- One of two halves that close the waist of a torque transducer against oil mist and knocks. The cover must carry no torque between the blocks at its ends.
- Datum: spindle axis and rear face of the front block; x points to the cable side. The halves meet on the plane through axis and x.
- The rear block begins 47 mm behind the datum. Elastic sealant will fill seams and ends.
- Both blocks share one outline: 62 mm across flats, a 44 mm radius arc on the cable side, and a 9 mm radius lug centred at x = -35.
- A round ledge, 54 mm in diameter, runs 9 mm back from the front block. It is cut flat at x = 24 for the circuit board.
- A 24 mm wide circuit board lies across the seam at x = 24.
- Three M8 screw ends stand 3 mm out of the rear block at radius 37.5, at 180° and ±40°.
- The other half brings two 2.9 mm tapping screws at x = 39 and -33, 6 mm behind the datum; their tips pass the seam plane by 9.5 mm.
- 400 a year.

To carry no torque, the half may grip at one end only. Two ribs, 1.2 mm thick at the seam plane and with their draft up to 1.8 mm at the wall, bear on the front ledge, and the shell is 46 mm long, so 0.5 mm stays open at each end for sealant. It stops 0.25 mm short of the seam plane: the screws then draw the ribs onto the ledge before the halves touch.

ABS is tough enough for knocks, and injection moulding forms shell, ribs and screw bosses at once. On the lug side the front rib runs 0.3 mm into the screw boss. With the rib 0.4 mm further forward, a slit 0.1 mm wide and 3.5 mm deep would part the two, and no mould blade can form that. The outline narrows away from the seam, so the half leaves a simple mould without slides. The ends have 0.6 degrees of draft.

The wall is 2 mm. That leaves 0.5 mm beside the M8 screw ends, so there is little room for a thicker one. The ribs stop 13.5 mm from the seam plane on the board's side, clear of its 12 mm half-width. The bosses have 2.35 mm pilot holes, 10.3 mm deep from the seam plane, for the tapping screws.

The part in FreeCAD (millimetres):

```python
"""Near gauge cover, the half on the -y side of the seam. z = 0 is its own front end, 0.5 behind the brief's datum; z runs to the rear."""

import math
import FreeCAD as App
import Part
from FreeCAD import Vector

Z_COVER = 293
Z_TRANSDUCER_FLANGE = 340
STACK_W = 62
STACK_D = 88
NOSE_SCREW_R = 35  # from the axis to the centre of the lug's rounding
LEDGE_D = 54
BOARD_W = 24
COVER_WALL, COVER_DRAFT = 2, 0.6
COVER_SEAM, COVER_GAP = 0.25, 0.5  # elastic sealant fills the seams and both ends, so that the ribs grip first and the cover takes no torque
COVER_L = Z_TRANSDUCER_FLANGE - Z_COVER - 2 * COVER_GAP
COVER_RIBS, COVER_RIB_T = (2.3, 7.8), 1.2  # the screws draw them onto the ledge; both run into the lug side's boss, which leaves no slit to mould
COVER_SCREWS_X, COVER_SCREW_Z, COVER_FLOOR, COVER_SCREW_L = (39, -33), 5.5, 3.5, 13  # on the far side


def polar(radius, angle):
    return radius * math.cos(math.radians(angle)), radius * math.sin(math.radians(angle))


def shield(inset=0):
    """The outline that both blocks share, moved in by inset."""
    half, reach = STACK_W / 2 - inset, STACK_D / 2 - inset
    lug = reach - NOSE_SCREW_R
    flank = 180 - math.degrees(math.acos((half - lug) / NOSE_SCREW_R))
    crease = Vector(math.sqrt(reach**2 - half**2), half, 0)
    top = Vector(0, half, 0)
    middle = Vector(*polar(half, (90 + flank) / 2), 0)
    shoulder = Vector(*polar(half, flank), 0)
    toe = Vector(*polar(lug, flank), 0) - Vector(NOSE_SCREW_R, 0, 0)

    def mirrored(p):
        return Vector(p.x, -p.y, 0)

    edges = [
        Part.makeLine(crease, top),
        Part.Arc(top, middle, shoulder).toShape(),
        Part.makeLine(shoulder, toe),
        Part.Arc(toe, Vector(-reach, 0, 0), mirrored(toe)).toShape(),
        Part.makeLine(mirrored(toe), mirrored(shoulder)),
        Part.Arc(mirrored(shoulder), mirrored(middle), mirrored(top)).toShape(),
        Part.makeLine(mirrored(top), mirrored(crease)),
        Part.Arc(mirrored(crease), Vector(reach, 0, 0), crease).toShape(),
    ]
    return Part.Face(Part.Wire(edges))


def drafted_slab(y, depth, z_min, z_max, taper):
    """A slab across the whole width, from y outward, whose ends lean in by taper."""
    lean = depth * math.tan(math.radians(taper))
    profile = Part.makePolygon([
        Vector(-STACK_D, y, z_min),
        Vector(-STACK_D, y, z_max),
        Vector(-STACK_D, y - depth, z_max - lean),
        Vector(-STACK_D, y - depth, z_min + lean),
        Vector(-STACK_D, y, z_min),
    ])
    return Part.Face(profile).extrude(Vector(2 * STACK_D, 0, 0))


def rounded_rectangle(centre, length, width, radius):
    """A wire parallel to the seam, length along x and width along z."""
    arcs = []
    for i, (sx, sz) in enumerate(((1, 1), (-1, 1), (-1, -1), (1, -1))):
        corner = centre + Vector(sx * (length / 2 - radius), 0, sz * (width / 2 - radius))
        points = []
        for angle in (90 * i, 90 * i + 45, 90 * i + 90):
            dx, dz = polar(radius, angle)
            points.append(corner + Vector(dx, 0, dz))
        arcs.append(points)
    edges = []
    for i in range(4):
        edges.append(Part.Arc(*arcs[i]).toShape())
        edges.append(Part.makeLine(arcs[i][2], arcs[(i + 1) % 4][0]))
    return Part.Wire(edges)


def cover_reach():
    """All that a cover half may fill: from its seam outward, with draft on its ends."""
    return drafted_slab(-COVER_SEAM, STACK_W, 0, COVER_L, COVER_DRAFT)


def cover_skin():
    """The solid outer form of a cover half."""
    return shield().extrude(Vector(0, 0, COVER_L)).common(cover_reach())


def cover_room():
    """The room inside a cover half, less its ribs and bosses."""
    ledge = Part.makeCylinder(LEDGE_D / 2, COVER_L)
    board = Part.makeBox(STACK_D, BOARD_W + 3, COVER_L, Vector(0, -(BOARD_W + 3) / 2, 0))
    room = shield(COVER_WALL).extrude(Vector(0, 0, COVER_L))
    for z in COVER_RIBS:
        rib = drafted_slab(0, STACK_W / 2, z - COVER_RIB_T / 2, z + COVER_RIB_T / 2, -COVER_DRAFT)
        room = room.cut(rib.cut(ledge).cut(board))  # the ribs stop short of the board

    grow = STACK_W * math.tan(math.radians(1))
    for x in COVER_SCREWS_X:
        boss = Part.makeLoft([
            rounded_rectangle(Vector(x, -COVER_SEAM, COVER_SCREW_Z), 6.6, 5.8, 0.3),
            rounded_rectangle(Vector(x, -COVER_SEAM - STACK_W, COVER_SCREW_Z), 6.6 + 2 * grow, 5.8 + 2 * grow, 0.3 + grow),
        ], True, True)
        room = room.cut(boss)

    # pilot holes
    depth = COVER_SCREW_L - COVER_FLOOR + 0.8
    tip_r = 2.35 / 2 - depth * math.tan(math.radians(COVER_DRAFT))
    for x in COVER_SCREWS_X:
        room = room.fuse(Part.makeCone(2.35 / 2, tip_r, depth, Vector(x, 0, COVER_SCREW_Z), Vector(0, -1, 0)))
    return room


half = cover_skin().cut(cover_room())

result = half.removeSplitter()
Part.show(result)
```
